In a mains transformer, the primary is wound in two halves, one above the other on a tube. This part holds back the end turns: one below, one between the halves and one above. That makes 600 a year.

The tube is 54 x 72 mm outside with 2.5 mm corner radii. Each half builds up 8 mm on it and needs all the length it can get; the cheeks at the coil's ends are 71.5 mm apart. A barrier film 1 mm thick is then wound over everything from cheek to cheek, and the secondary over that, its end turns 3 mm from the cheeks.

The path from primary to secondary round the barrier's edge must be 7 mm or more. Two sleeved leads, 5 mm apart, cross the lower and the upper piece. Seen from the tube's centre, with x along its 54 mm side, they are centred at x = 12 mm on the +y side. Varnish later soaks the whole coil.

The thickness follows from the insulation path. The secondary's end gap gives 3 mm and the barrier's edge 1 mm, so 3 mm remains for this ring: 3 + 1 + 3 = 7 mm. Three rings then leave (71.5 - 9) / 2 = 31.25 mm for each half; thicker ones would cost winding length.

I cut the ring from 3 mm pressboard, an insulator that takes up varnish. It is a flat shape, so it needs no mould.

Its inside is 54 x 72 mm, to sit on the tube. Its outside is 70 x 88 mm, the winding's full 8 mm build. Ring and winding thus end at one level, and the barrier lies flat across both. A lower ring would let the film sag at its edge.

A 20 mm gap goes right through one side, from x = 2 to 22 mm. The leads cross there without adding to the build. The middle ring is simply the same piece.

The part in CadQuery (millimetres):

```python
"""Primary margin. A ring of a winding's full build that holds its end turns back, open where the sleeved leads cross it."""

import cadquery as cq

TONGUE = 50
STACK = 68
LAYERS = dict(tube=1.5, primary=8)
COIL_PLAY = 0.5
MARGIN = 3  # pressboard rings at both ends of each primary half and of the secondary: 7 of creepage round the barrier
PRIMARY_OUT = (12, STACK / 2 + 6.5)
LEAD_SLOT = (20, 5)


def block(grow, high):
    """A rounded block round the centre leg, this far outside the bore of the tube."""
    over = 2 * (COIL_PLAY + grow)
    return (
        cq.Workplane("XY")
        .rect(TONGUE + over, STACK + over)
        .extrude(high)
        .edges("|Z")
        .fillet(1 + grow)
    )


def ring(inside, build, high):
    """A sleeve round the centre leg, starting this far outside the bore of the tube."""
    return block(inside + build, high).cut(block(inside, high))


winding = "primary"
leads = PRIMARY_OUT

lead_opening = (
    cq.Workplane("XY")
    .center(*leads)
    .rect(LEAD_SLOT[0], 2 * LAYERS[winding])
    .extrude(MARGIN)
)
margin = ring(LAYERS["tube"], LAYERS[winding], MARGIN).cut(lead_opening)

result = margin
```
